One half of the joint between a drone's leg and its skid. The joint is split in the plane that holds both tubes' axes; the datum is where they cross, at right angles.

- Skid: 20 mm tube that runs straight through.
- Leg: 20 mm tube with a 2 mm wall, its end 11 mm from the datum. A 3.2 mm hole crosses it square to the split, 34 mm from the datum.
- Hard landing: 360 N along the leg and 150 N across it.
- The skid must neither turn nor slide.
- A foam cushion on the skid begins 31 mm from the leg's axis.
- Mud, water and crop chemicals.
- 16,000 halves a year.

I make the half symmetrical about the leg, so that turned round it is also its own partner: one mould serves all 16,000. It is moulded in PA6-GF30 and parted at the joint face, with both troughs open to the mould.

The joint face stands back 0.3 mm, which leaves 0.6 mm between the halves, so the screws grip the tubes before the faces touch. Two M3 screws sit in the corners between skid and leg, 17 mm from both axes, where each squeezes both tubes at once. A 3.7 mm web ties these corners together.

The leg stands on a 1 mm ledge, where 360 N over some 60 mm² gives 6 MPa. A third bolt passes through the leg's own hole, in a boss that gives its head a flat seat. Round the skid the wall is 3.3 mm thick, and the half is 48 mm long, so it ends 7 mm short of the cushion.

CAD program (CadQuery, mm):

```python
"""Tee half."""

from math import radians, tan
import cadquery as cq

M3_CLEAR = 3.4
LEG_D = 20
LEG_FROM = 11
LEG_BOLTS = (34, 358)
LEG_SEAT = 14.8
TEE_D, TEE_L, TEE_H, TEE_GAP, TEE_EAR, TEE_SCREW = 26, 48, 44, 0.3, 4, 17


def slope(angle):
    return tan(radians(angle))


def both_sides(half):
    """A closed outline from its right half."""
    return half + [(-x, y) for x, y in reversed(half) if x]


ear_points = both_sides([(TEE_SCREW + 5, 5), (TEE_SCREW + 5, TEE_SCREW + 4), (10, TEE_H - 10)])
ear_outline = cq.Sketch().polygon(ear_points + ear_points[:1]).vertices().fillet(3)
ears = cq.Workplane("YZ").placeSketch(ear_outline).extrude(TEE_EAR, taper=1)

seat = cq.Workplane(
    obj=cq.Solid.makeCone(
        4,
        4 - LEG_SEAT * slope(1),
        LEG_SEAT,
        pnt=cq.Vector(0, 0, LEG_BOLTS[0]),
        dir=cq.Vector(1, 0, 0),
    )
)

half_space = cq.Workplane("YZ", origin=(TEE_GAP, 0, 0)).rect(4 * TEE_L, 4 * TEE_L).extrude(TEE_L)

run_bore = cq.Workplane("XZ").circle(LEG_D / 2).extrude(TEE_L / 2, both=True)
leg_bore = cq.Workplane("XY", origin=(0, 0, LEG_FROM)).circle(LEG_D / 2).extrude(TEE_H)
leg_passage = cq.Workplane("XY").circle(LEG_D / 2 - 1).extrude(LEG_FROM)
screw_holes = (
    cq.Workplane("YZ")
    .pushPoints([(-TEE_SCREW, TEE_SCREW), (TEE_SCREW, TEE_SCREW), (0, LEG_BOLTS[0])])
    .circle(M3_CLEAR / 2)
    .extrude(TEE_D)
)

tee = (
    cq.Workplane("XZ")
    .circle((TEE_D + 0.6) / 2)
    .extrude(TEE_L / 2, both=True)
    .union(cq.Workplane("XY").circle((TEE_D - 0.4) / 2).extrude(TEE_H))
    .union(seat)
    .union(ears)
    .intersect(half_space)
    .cut(run_bore)
    .cut(leg_bore)
    .cut(leg_passage)
    .cut(screw_holes)
)

result = tee
```
